- Closes a toy robot's torso from behind and houses its cells; 100,000 needed yearly.
- X from the middle, to the right as seen from behind, Y above the floor, Z rearward from the seam.
- Front shell at Z 0: 2.6 mm screws, heads Ø4.9, at (±42, 164.5) and (0, 75.5).
- Two C cells, Ø26.2 × 48.6 to 50, upright from Y 101.3, opposed at X ±13.4, Z 26.3. Plus pip: Ø7, 1.5 high. A reversed cell must not connect.
- Contacts: 0.4 mm leaves 8 wide, riveted at both cell ends; solder tags leave upward.
- Door: 60.4 wide, inner face at Z 39.8. Its pins, Ø3.4 with flats 1.6 apart, turn at Y 157, Z 40.6. Its catch, 6 wide, hooks behind Z 27 at Y 94.
- Gearbox reaches Z 10.9. On its side the mouth link slides up and down, outer face at X -12.7, Z 4 to 8; this shell keeps it from coming off sideways.
- Arm hubs: Ø8 along X at Y 155.5, Z 0, pulled outward with 50 N. Ø15 discs on them, inward of X ±36.8, take the pull. Over each disc a click tongue from the front shell ends at Z 1.85, Y 163.6 to 165.2; this shell keeps it in.
- Helmet rods: Ø2 at (±41, 181), to Z 23.5. The helmet's halves open by 85° on them and stop on the torso's deck, shut and open.
- Legs pass below at X 14 to 26.6, and slide back to Z 18.6 in the torso's floor and 28.6 above it; the head above.

The gearbox ends at Z 10.9 and the cells begin at 13.2, so the bay's floor has 2.3 mm to live in. I make it 1.4 mm thick, from Z 11.2 to 12.6, with the torso's wall at 1.8 mm. Everything is one HIPS moulding; the mould's outer half forms the bay and the screw wells.

The bay is 53.8 by 53.6 mm inside. Two cradle ribs carry the cells. At each plus end, two ribs 3.25 mm high stand 8.4 mm apart: the pip passes between them, a flat end stops on them.

The door's flat pins enter through 1.4 mm mouths. A pin 1.6 mm thick snaps through when the door stands square to the back, and is too wide to leave when it is shut.

Screw heads sit 2.5 mm from the seam in wells of 5.3 mm. The helmet rods get a loose 2.15 mm bore, so this shell slides on over them.

The part in CadQuery (millimetres):

```python
"""Rear shell. In the constants' names Z is a height, along the part's Y, and Y is a depth, along its Z."""

import cadquery as cq
from math import atan2, cos, degrees, hypot, radians, sin, sqrt, tan

SIDES = (-1, 1)
WALL, RIB, DRAFT, FINE_DRAFT = 1.8, 1.3, 1.0, 0.6
PLAY = 0.2  # running play of moulded pieces
DECK_Z, CHEST_Z, HIP_Z = 176, 132.5, 89
CHEST_HALF, WAIST_HALF, CHEST_DEPTH, BELLY_DEPTH = 49, 47.2, 22, 39
BELLY_R, FLANK_R, HIP_R, EDGE_R = 58, 28, 3, 1.2
BELT_Z, BELT_DEEP = (111.5, 115.5), 0.8
CROTCH_STEPS = ((10.3, 79), (8.7, 70))  # half width, underside
CROTCH_DEPTH = (10, 20)  # at its underside and at the hip
NECK_NOTCH_HALF, NECK_NOTCH_DEPTH, LEVER_NOTCH_X = 28.2, 22.5, 42
LEG_NOTCH, HIP_RECESS = (13.6, 27.1, 19.3), (HIP_Z + 1.15, 29.3)  # inner, outer, depth; floor, depth
SCREW_D = 2.6
SCREW_HEAD = 4.9
SCREW_SEAT = 2.5
SHELL_SCREWS = ((-42, 164.5), (42, 164.5), (0, 75.5))
PEG_AT, PEG_SIZE, PEG_DEPTH = (44.2, 155), (7.4, 8.4), 44.5
WIRE_D = 0.9
BACK_CLIP = (33.5, 146, 22)
CELL_D, CELL_L, CELL_X, CELL_Y, CELL_Z = 26.2, 50, 13.4, 26.3, 101.3
BAY_HALF, BAY_Z, BAY_FLOOR, BAY_WALL = 26.9, (99.5, 153.1), 12.6, 1.4
SHROUD_X, SHROUD_H, CRADLE_IN = (4.2, 5.6), 3.25, 18  # ribs beside each plus contact, which let only a cell's pip reach it
DOOR_HALF = 30.2
DOOR_Z = (98, 152.4)
DOOR_Y = 39.8
DOOR_T = 1.6
DOOR_PIN_Z, DOOR_PIN_D, DOOR_LUG_X, DOOR_BAR_HALF, DOOR_MOUTH = 157, 3.4, (25.5, 30), 23, 1.4
CATCH_Z = 94.2
CATCH_HALF = 3
CATCH_T = 1.4
CATCH_Y = 27
CONTACT_RIVET_X = (5, 21.8)
CONTACT_RIVET_IN = 6.5
CONTACT_HOLE = 2.1
TAG_X = -8.6
TAG_W = 3
HINGE_X, HINGE_Z, LUG_W, LUG_DEPTH, ROD_D, HINGE_ROD_L = 41, 181, 8, (19, 22.5, 25.5), 2, 47
HELMET_OPEN = 85
DOME_Z = 187.5
DOME_R = 45
COLLAR_Z = (176.8, 180.5)
FINGER_T = 6
SHUT_PAD_X, OPEN_PAD_X = (25, 27.5), (47, 48.4)  # the stops on the deck
SHOULDER_Z = 155.5
HUB_D = 8
HUB_RIB_X = 37
CLICK_W = 3
LEAD_IN = 0.4
FRAME_IN = 8.7
FRAME_T = 1.8


def onward(point, length, angle):
    return point[0] + length * cos(radians(angle)), point[1] + length * sin(radians(angle))


LINK_Y = 6
LINK_T = 2
LINK_GUIDE_Z = (131, 147)


def poly(points, r=0):
    sketch = cq.Sketch().polygon([*points, points[0]])
    return sketch.vertices().fillet(r).reset() if r else sketch


def rect(x0, x1, y0, y1, r=0):
    sketch = cq.Sketch().push([((x0 + x1) / 2, (y0 + y1) / 2)]).rect(abs(x1 - x0), abs(y1 - y0)).reset()
    return sketch.vertices().fillet(r).reset() if r else sketch


def pad(x, y, width, height, r=0):
    return rect(x - width / 2, x + width / 2, y - height / 2, y + height / 2, r)


def circle(x, y, d):
    return cq.Sketch().push([(x, y)]).circle(d / 2).reset()


def both_sides(half):
    """A symmetric outline from the points of its right half."""
    return [*half, *((-x, y) for x, y in reversed(half) if x)]


def post(outline, z0, z1, taper=DRAFT, edge=0):
    """The outline, true at z0, drawn in by the taper toward z1, where its edge may be rounded."""
    body = cq.Workplane("XY", origin=(0, 0, z0)).placeSketch(outline).extrude(z1 - z0, taper=taper)
    return body.faces(">Z").edges().fillet(edge) if edge else body


def prism(outline, z0, z1):
    return post(outline, z0, z1, 0)


def flared(x0, x1, y0, y1, z0, z1, r=0):
    """A block that has this outline at z0 and thickens toward z1."""
    (x0, x1), (y0, y1) = sorted((x0, x1)), sorted((y0, y1))
    grow = abs(z1 - z0) * tan(radians(FINE_DRAFT))
    return post(rect(x0 - grow, x1 + grow, y0 - grow, y1 + grow, r + grow if r else 0), z1, z0, FINE_DRAFT)


def bore(d, mouth, end, size=LEAD_IN):
    """A hole upward from its mouth, with a chamfer there."""
    profile = [(0, mouth), (d / 2 + size, mouth), (d / 2, mouth + size), (d / 2, end), (0, end)]
    return cq.Workplane("XZ").polyline(profile).close().revolve(360, (0, 0, 0), (0, 1, 0))


def across_x(outline, x0, x1):
    """An outline in Y and Z, drawn along X."""
    x0, x1 = sorted((x0, x1))
    return cq.Workplane("YZ", origin=(x0, 0, 0)).placeSketch(outline).extrude(x1 - x0)


def across_y(outline, y0, y1):
    """An outline in X and Z, drawn along Y."""
    return cq.Workplane("XZ", origin=(0, y1, 0)).placeSketch(outline).extrude(y1 - y0)


BELLY_CENTRE = BELLY_DEPTH - BELLY_R


def belly(proud):
    return across_y(circle(0, BELLY_CENTRE, 2 * (BELLY_R + proud)), 60, 190)


def waist_body(inset, y0, y1):
    x = WAIST_HALF - FLANK_R
    centre = (x, BELLY_CENTRE + sqrt((BELLY_R - FLANK_R) ** 2 - x * x))
    angle = degrees(atan2(centre[1] - BELLY_CENTRE, x))
    blend = onward(centre, FLANK_R - inset, angle)
    middle = onward(centre, FLANK_R - inset, (angle + DRAFT) / 2)
    flank = onward(centre, FLANK_R - inset, DRAFT)
    seam = onward(flank, flank[1] + 2, DRAFT - 90)
    return (
        cq.Workplane("XZ", origin=(0, y1, 0))
        .moveTo(*seam)
        .lineTo(*flank)
        .threePointArc(middle, blend)
        .threePointArc((0, BELLY_DEPTH - inset), (-blend[0], blend[1]))
        .threePointArc((-middle[0], middle[1]), (-flank[0], flank[1]))
        .lineTo(-seam[0], seam[1])
        .close()
        .extrude(y1 - y0)
    )


def torso_body(inset=0):
    seam, half, front = -1 if inset else 0, CHEST_HALF - inset, BELLY_DEPTH + 1

    chest_outline = rect(-half, half, CHEST_Z + inset, DECK_Z - inset).vertices(">Y").fillet(max(2.4 - inset, 0.9)).reset()
    chest = post(chest_outline, seam, front).intersect(
        belly(-inset).union(prism(rect(-60, 60, 100, 185), -2, CHEST_DEPTH - inset))
    )
    if not inset:
        chest = (
            chest.edges()
            .filter(
                lambda e: e.BoundingBox().zmin > CHEST_DEPTH - 0.1
                and e.Center().y > CHEST_Z + 2
                and (e.BoundingBox().ymin > DECK_Z - 4 or abs(e.Center().x) > half - 2)
            )
            .fillet(EDGE_R)
        )

    waist = (
        waist_body(inset, HIP_Z - 5, CHEST_Z + 4)
        .intersect(post(rect(-60, 60, HIP_Z + inset, 150), seam, front))
        .edges()
        .filter(lambda e: e.BoundingBox().ymax < HIP_Z + inset + 1 and e.BoundingBox().zmax > 1)
        .fillet(HIP_R - inset)
    )

    upper, lower = (post(rect(inset - w, w - inset, z + inset, HIP_Z + 5), seam, front) for w, z in CROTCH_STEPS)
    low, (near, far) = CROTCH_STEPS[1][1], CROTCH_DEPTH
    side = [(low - 1, -2), (low - 1, near - 1.1 * inset), (HIP_Z + 4, far - 1.1 * inset), (HIP_Z + 4, -2)]
    crotch = upper.union(lower).intersect(across_x(poly(side), -20, 20))

    return chest.union(waist).union(crotch)


MID_WALL = torso_body(WALL / 2)


def hinge_lug(side, low):
    x, half = side * HINGE_X, LUG_W / 2
    return (
        cq.Workplane("XY", origin=(0, 0, LUG_DEPTH[0]))
        .moveTo(x - half, low)
        .lineTo(x + half, low)
        .lineTo(x + half, HINGE_Z)
        .threePointArc((x, HINGE_Z + half), (x - half, HINGE_Z))
        .close()
        .extrude(LUG_DEPTH[1] - LUG_DEPTH[0], taper=DRAFT)
    )


def shell_notches():
    """The openings for neck, levers, legs and shoulders, all open to the seam."""
    inner, outer, leg = LEG_NOTCH
    lever = PLAY + FINGER_T / 2 + 1
    neck = [(NECK_NOTCH_HALF, -4), (NECK_NOTCH_HALF - 0.4, 9), (24, 16.5), (11, NECK_NOTCH_DEPTH)]
    hip = [(inner - 0.2, -4), (outer + 0.3, -4), (outer, leg), (inner + 0.1, leg)]  # the leg's beam covers it from inside
    return [
        across_y(poly(both_sides(neck), 3), DECK_Z - 3.2, DECK_Z + 1.6),
        across_y(poly(both_sides([(LEVER_NOTCH_X + 0.2, -1), (LEVER_NOTCH_X, lever)])), DECK_Z - 3, DECK_Z + 1),
        *(across_y(poly([(s * x, z) for x, z in hip]), HIP_Z - 0.5, HIP_Z + 2.6) for s in SIDES),
        *(post(rect(s * (inner - 0.4), s * (outer + 0.5), HIP_RECESS[0], HIP_Z + 3), -1, HIP_RECESS[1], FINE_DRAFT) for s in SIDES),
        across_x(circle(SHOULDER_Z, 0, HUB_D + 2 * PLAY), -CHEST_HALF - 0.5, CHEST_HALF + 0.5),
    ]


def from_wall(feature):
    """A rib or boss, cut off inside the torso's wall."""
    return feature.intersect(MID_WALL)


def boss(x, y, d, top):
    """A boss that tapers from the torso's wall to its top at that depth."""
    return post(circle(x, y, d + 2 * (BELLY_DEPTH - top) * tan(radians(FINE_DRAFT))), BELLY_DEPTH, top, FINE_DRAFT)


def rib(x0, x1, y0, y1, top):
    """A rib or block that has this outline at its top and thickens toward the torso's wall."""
    return flared(x0, x1, y0, y1, top, BELLY_DEPTH)


def helmet_stops(side):
    """The pad that the shut half's collar rests on, and the one that its open dome meets."""
    centre = onward((HINGE_X, HINGE_Z), hypot(HINGE_X, DOME_Z - HINGE_Z), degrees(atan2(DOME_Z - HINGE_Z, -HINGE_X)) - HELMET_OPEN)
    under_dome = centre[1] - sqrt(DOME_R**2 - (OPEN_PAD_X[0] - centre[0]) ** 2)
    shut, opened = ([side * x for x in span] for span in (SHUT_PAD_X, OPEN_PAD_X))
    return [
        post(rect(*shut, DECK_Z - 1.5, COLLAR_Z[0] + 0.22), 6, 33, FINE_DRAFT).intersect(belly(-0.3)),
        post(rect(*opened, DECK_Z - 1.6, under_dome - 0.02), 0, 5, FINE_DRAFT),
    ]


def torso_shell(rib_top, rod_seat):
    shell = torso_body()
    shell = shell.cut(flared(-60, 60, *BELT_Z, -0.5, BELLY_DEPTH + 1).cut(waist_body(BELT_DEEP, 100, 130)))
    for s in SIDES:
        shell = shell.union(hinge_lug(s, DECK_Z - 1.6))
        shell = shell.union(post(circle(s * HINGE_X, HINGE_Z, 6.2), LUG_DEPTH[1] - 1, LUG_DEPTH[2], 3, 0.8))
        foot, head = (
            rect(s * HINGE_X - w / 2, s * HINGE_X + w / 2, DECK_Z - 1, top)
            for w, top in ((LUG_W + 0.6, DECK_Z + 0.3), (LUG_W, DECK_Z + 0.6))
        )
        shell = shell.union(cq.Workplane("XY").placeSketch(foot, head.moved(cq.Location(cq.Vector(0, 0, LUG_DEPTH[0])))).loft())
        shell = shell.cut(rod_seat.translate((s * HINGE_X, HINGE_Z, 0)))
        for stop in helmet_stops(s):
            shell = shell.union(stop)
    shell = shell.cut(torso_body(WALL))
    for s in SIDES:  # shoulder bearings, boxed to the side walls
        room = post(rect(s * (HUB_RIB_X + RIB), s * 60, SHOULDER_Z - 5.2, SHOULDER_Z + 5.2), 0, BELLY_DEPTH, FINE_DRAFT)
        shell = shell.union(from_wall(rib(s * HUB_RIB_X, s * 55, SHOULDER_Z - 6.5, SHOULDER_Z + rib_top, 0).cut(room)))
    return shell


def bay_room(wall=0):
    return flared(-BAY_HALF - wall, BAY_HALF + wall, BAY_Z[0] - wall, BAY_Z[1] + wall, BAY_FLOOR - wall, DOOR_Y + 2, 1 + wall)


def door_bore(x0, x1):
    return across_x(circle(DOOR_PIN_Z, DOOR_Y + DOOR_T / 2, DOOR_PIN_D + PLAY), x0, x1)


def door_lug_rooms():
    """The pockets for the door's pins, open to the inside for the mould's core."""
    half = (DOOR_PIN_D + PLAY) / 2
    ends = [(s * (DOOR_LUG_X[0] - 0.1), s * (DOOR_LUG_X[1] - 1.4)) for s in SIDES]
    return [flared(*x, DOOR_PIN_Z - half, DOOR_PIN_Z + half, DOOR_Y + DOOR_T / 2, 26).union(door_bore(*x)) for x in ends]


def catch_way():
    """The opening that the door's catch swings through, down to its ledge."""
    side = [(CATCH_Z - 0.2, CATCH_Y), (CATCH_Z - 2.8, DOOR_Y), (CATCH_Z + CATCH_T + 1.1, DOOR_Y), (CATCH_Z + CATCH_T + 1, CATCH_Y)]
    half = CATCH_HALF + 0.2
    return across_x(poly(side), -CATCH_HALF - 1, CATCH_HALF + 1).intersect(
        flared(-half, half, CATCH_Z - 5, CATCH_Z + 5, CATCH_Y, DOOR_Y)
    )


def contact_rivets():
    """X and Y of the rivets: two in the bridge below, two in each terminal above."""
    return [(s * CONTACT_RIVET_X[0], BAY_Z[0] + CONTACT_RIVET_IN) for s in SIDES] + [(s * x, BAY_Z[1] - CONTACT_RIVET_IN) for s in SIDES for x in CONTACT_RIVET_X]


def tag_ways():
    """Windows at the foot of the bay's upper wall, through which the solder tags stand clear of the plastic; X as the rear shell has it."""
    return [post(pad(-s * CELL_X - TAG_X, BAY_Z[1] + BAY_WALL / 2, TAG_W + 1.2, BAY_WALL + 1), BAY_FLOOR - BAY_WALL - 1, BAY_FLOOR + 1.4, FINE_DRAFT) for s in SIDES]


def screw_wells():
    top = CHEST_DEPTH + 4
    d = SCREW_HEAD + 0.4 + 2 * (top - SCREW_SEAT) * tan(radians(FINE_DRAFT))
    return [post(circle(x, z, d), top, SCREW_SEAT, FINE_DRAFT) for x, z in SHELL_SCREWS]


FRAME_OUT = FRAME_IN + FRAME_T
OUTSIDE_X = FRAME_OUT + 0.3  # where the cranks and the mouth link begin

pin_y = DOOR_Y + DOOR_T / 2
shell = torso_shell(8, bore(ROD_D + 0.15, LUG_DEPTH[0], HINGE_ROD_L / 2 + 0.3, 2 * LEAD_IN))
shell = shell.union(post(rect(-DOOR_HALF, DOOR_HALF, DOOR_Z[0] - 0.3, DOOR_PIN_Z - 2, 1), 28, DOOR_Y - 0.1, FINE_DRAFT).cut(MID_WALL))
shell = shell.union(from_wall(bay_room(BAY_WALL)))
shell = shell.cut(bay_room())
for z in (CELL_Z + CRADLE_IN, CELL_Z + CELL_L - CRADLE_IN):
    cradle = post(rect(-BAY_HALF - 0.8, BAY_HALF + 0.8, z - 0.7, z + 0.7), BAY_FLOOR - 0.5, BAY_FLOOR + 7, FINE_DRAFT)
    for s in SIDES:
        cradle = cradle.cut(across_y(circle(s * CELL_X, CELL_Y, CELL_D + 0.1), *BAY_Z))
    shell = shell.union(cradle)
for way in tag_ways():
    shell = shell.cut(way)
for s, wall in zip(SIDES, BAY_Z):  # shrouds and polarity marks at each cell's plus end
    for t in SIDES:
        shell = shell.union(post(rect(*(s * CELL_X + t * x for x in SHROUD_X), wall - s * SHROUD_H, wall + s), BAY_FLOOR - 0.5, CELL_Y + 5, FINE_DRAFT))
    for z, size in ((14, (5, 1)), (14, (1, 5)), (BAY_Z[1] - BAY_Z[0] - 14, (5, 1))):
        shell = shell.union(prism(pad(s * CELL_X, wall - s * z, *size), BAY_FLOOR, BAY_FLOOR + 0.3))
x, z, depth = BACK_CLIP
for t in SIDES:
    shell = shell.union(from_wall(rib(x + t * WIRE_D / 2, x + t * (WIRE_D / 2 + RIB), z - 1.2, z + 1.2, depth)))
shell = shell.cut(cq.Workplane("XY", origin=(0, 0, BAY_FLOOR - 3)).pushPoints(contact_rivets()).circle(CONTACT_HOLE / 2).extrude(4))
for s in SIDES:
    shell = shell.union(post(rect(s * DOOR_LUG_X[0], s * DOOR_LUG_X[1], DOOR_PIN_Z - 3.4, DOOR_PIN_Z + 3.4), 28, pin_y + 3, FINE_DRAFT, 0.9).cut(MID_WALL))
    bar = post(rect(s * DOOR_BAR_HALF, s * (DOOR_LUG_X[0] + 0.5), DOOR_PIN_Z - 3, DOOR_PIN_Z + 3), 28, pin_y - 0.3, FINE_DRAFT)
    shell = shell.union(bar.cut(MID_WALL).cut(door_bore(0, s * 40)))
    half_mouth = [(DOOR_MOUTH / 2, pin_y), (DOOR_MOUTH / 2, pin_y + 2.2), ((DOOR_T + 0.5) / 2, pin_y + 3.1)]
    mouth = poly([(DOOR_PIN_Z + w, y) for w, y in both_sides(half_mouth)])
    shell = shell.cut(across_x(mouth, s * DOOR_BAR_HALF, s * (DOOR_LUG_X[1] - 1.5)))  # the door's flat pin snaps in here
    shell = shell.union(from_wall(rib(s * (HUB_RIB_X - CLICK_W), s * (HUB_RIB_X + 2), SHOULDER_Z + 7.7, SHOULDER_Z + 10.2, 2.3)))  # keeps the click tongue in its socket
    shell = shell.union(post(pad(s * PEG_AT[0], PEG_AT[1], *PEG_SIZE, 1.5), CHEST_DEPTH - 1, PEG_DEPTH, DRAFT, 0.8))
    shell = shell.cut(post(pad(s * PEG_AT[0], PEG_AT[1], PEG_SIZE[0] - 3, PEG_SIZE[1] - 3, 0.8), CHEST_DEPTH - 3, PEG_DEPTH - 1.5))
for room in door_lug_rooms():
    shell = shell.cut(room)
shell = shell.union(post(rect(-OUTSIDE_X - LINK_T - 1.6, -OUTSIDE_X - LINK_T - 0.1, LINK_GUIDE_Z[1] + 3, LINK_GUIDE_Z[1] + 6.5), BAY_FLOOR - 1, LINK_Y - 1.5, FINE_DRAFT))  # keeps the mouth link
for s in SIDES:
    shell = shell.union(from_wall(rib(s * 1.2, s * (1.2 + RIB), HIP_Z + 1, CATCH_Z - 0.2, CATCH_Y)))  # the catch's ledge
shell = shell.cut(catch_way())
for x, z in SHELL_SCREWS:
    shell = shell.union(from_wall(boss(x, z, SCREW_HEAD + 2.8, 0)))
for well in screw_wells():
    shell = shell.cut(well)
shell = shell.cut(cq.Workplane("XY").pushPoints(SHELL_SCREWS).circle((SCREW_D + 0.3) / 2).extrude(SCREW_SEAT))
for notch in shell_notches():
    shell = shell.cut(notch)

result = shell
```
